The outer shell of a robot mower floats on four coil springs and must snap off by hand for cleaning. This piece links a spring to the shell. With the spring's top end as datum, the spring below is 10 mm inside and 14.4 mm outside. A rubber socket in the shell, centred 12 mm above, has a spherical seat of 10 mm; its throat narrows to 7.6 mm and flares to 10.4 mm at 5 mm below the centre. When the shell is bumped, the piece leans up to 17.4° in the socket. A hand on the shell can press it with 200 N. Dust and damp get in. We need 40,000 a year.

It has to swivel in rubber without grease, so I choose acetal, injection moulded in one piece.

A 10 mm ball fills the seat and snaps through the 7.6 mm throat as the rubber gives. The neck is 6 mm, slim enough to lean 17.4° with no more than a light touch on the rubber mouth, and is blended by 1 mm at both ends where it bends. It is hollow, with about 22 mm² of section, so 200 N gives about 9 MPa.

Below, a spigot of 10.2 mm goes 8 mm into the 10 mm spring, whose end coils open slightly and grip it. A flange of 15 x 2 mm rests on the whole wire and carries the load.

A stepped core from below keeps the thick ball and spigot from sinking as they cool. It leaves 2.4 mm of wall in the spigot and 3 mm over the ball's top.

The part in CadQuery (millimetres):

```python
"""Post ball."""

import cadquery as cq

TRAY_Z = 156
POST_SPRING = dict(wire=2.2, outer=14.4, active_coils=8, free_length=30.5, fitted_length=30)
POST_SPIGOT, POST_BALL, POST_BALL_Z = (10.2, 8), 10, 198  # the spigots open the end coils by 0.2, which then grip with about 60 N
POST_FLANGE, POST_NECK = (15, 2), (6, 1)


def turned(profile):
    """Revolves the (radius, z) points about z."""
    return cq.Workplane("XZ").polyline(profile).close().revolve(360, (0, 0, 0), (0, 1, 0))


def ball_centre():
    return POST_BALL_Z - TRAY_Z - POST_SPRING["fitted_length"]


def ball_core(foot):
    """The hollow that keeps the wall even, from foot up."""
    return [(0, foot), (2.7 + (-1 - foot) / 80, foot), (2.7, -1), (1.4, 0.5), (1.28, ball_centre() + 2), (0, ball_centre() + 2)]


(d, length), (flange, thick), (neck, blend), centre = POST_SPIGOT, POST_FLANGE, POST_NECK, ball_centre()
ball = (
    turned([(0, -length), (d / 2 - 0.8, -length), (d / 2, 0.8 - length), (d / 2, 0), (flange / 2, 0), (flange / 2, thick), (neck / 2, thick), (neck / 2, centre), (0, centre)])
    .union(cq.Workplane("XY", origin=(0, 0, centre)).sphere(POST_BALL / 2))
    .edges(cq.selectors.RadiusNthSelector(0))  # both ends of the neck
    .fillet(blend)
    .cut(turned(ball_core(-length)))
)

result = ball
```
